This part supports the inner end of a sliding interlock bar in a switchgear truck. The bar locks the truck in place while the cabinet is earthed.

Sizes in mm; x outward from the truck's middle, z up from the rails.
- It stands on the truck's steel floor, which is 3 thick with its top at z 7.
- The bar's tail, 16 wide and 8 thick, slides level through it by 12, with its middle at z 29.5. At rest the tail ends at x 167.
- A return spring round the tail, 22 outside and 19 inside, presses on the part's outer face at x 175 with up to 26 N.
- The bar takes 4.6 kN crosswise at x 248; its other support is at x 303.5.
- The breaker's frame lies above, at z 47.
- Indoor air with occasional condensation.
- Yearly need: 1500.

The guide gets its share of the crosswise load: 4.6 kN x 55.5 / 131.5 = 1.9 kN, acting 22.5 above the floor. That is 44 N m, which tries to tip it sideways.

An upright plate of 6 thick S235, laser-cut and welded to the floor, does this without folding or machining.

- **Foot 80 wide:** the tipping moment reaches the 3 thick floor as a pair of forces of about 0.55 kN at the foot's ends. A foot 32 wide would make that 1.4 kN.
- **Top 32 wide, at z 41:** the spring's ring reaches z 40.5, so the plate backs it all round and still stays 6 below the frame.
- **Slot 16.3 x 8.3:** 0.15 of play on each side lets the tail slide.
- **6 thick:** the tail presses on its slot with 1.9 kN / (6 x 8 mm²) = 40 MPa, which mild steel carries easily, and at rest it still reaches 2 through the plate.

CAD program (CadQuery, mm):

```python
"""Bar guide, drawn lying flat: y is the height above the rails, x = 0 the middle of the bar's width.
z runs outward from the truck's middle; z = 0 is the inner face, at x 169 in the truck.
"""

import cadquery as cq

TRAY_T = 3
TRAY_BOTTOM = 4
TRAY_TOP = 44
TRAY_FLOOR = TRAY_BOTTOM + TRAY_T
BAR_Z = 25.5
BAR_T = 8
BAR_TAIL = 16
BAR_GUIDE_T = 6
BAR_GUIDE_W = 32
BAR_GUIDE_FOOT = 80


def slideway(u, v, wide, high):
    """The opening in which a bar of that section slides."""
    return cq.Workplane("XY").center(u, v).rect(wide + 0.3, high + 0.3)


foot, head, top = BAR_GUIDE_FOOT / 2, BAR_GUIDE_W / 2, TRAY_TOP - TRAY_T
guide = (
    cq.Workplane("XY")
    .polyline([
        (-foot, TRAY_FLOOR),
        (foot, TRAY_FLOOR),
        (foot, TRAY_FLOOR + 8),
        (head, top),
        (-head, top),
        (-foot, TRAY_FLOOR + 8),
    ])
    .close()
    .extrude(BAR_GUIDE_T)
    .edges("|Z")
    .edges("not <Y")
    .fillet(3)
    .cut(slideway(0, BAR_Z + BAR_T / 2, BAR_TAIL, BAR_T).extrude(BAR_GUIDE_T))
)

result = guide
```
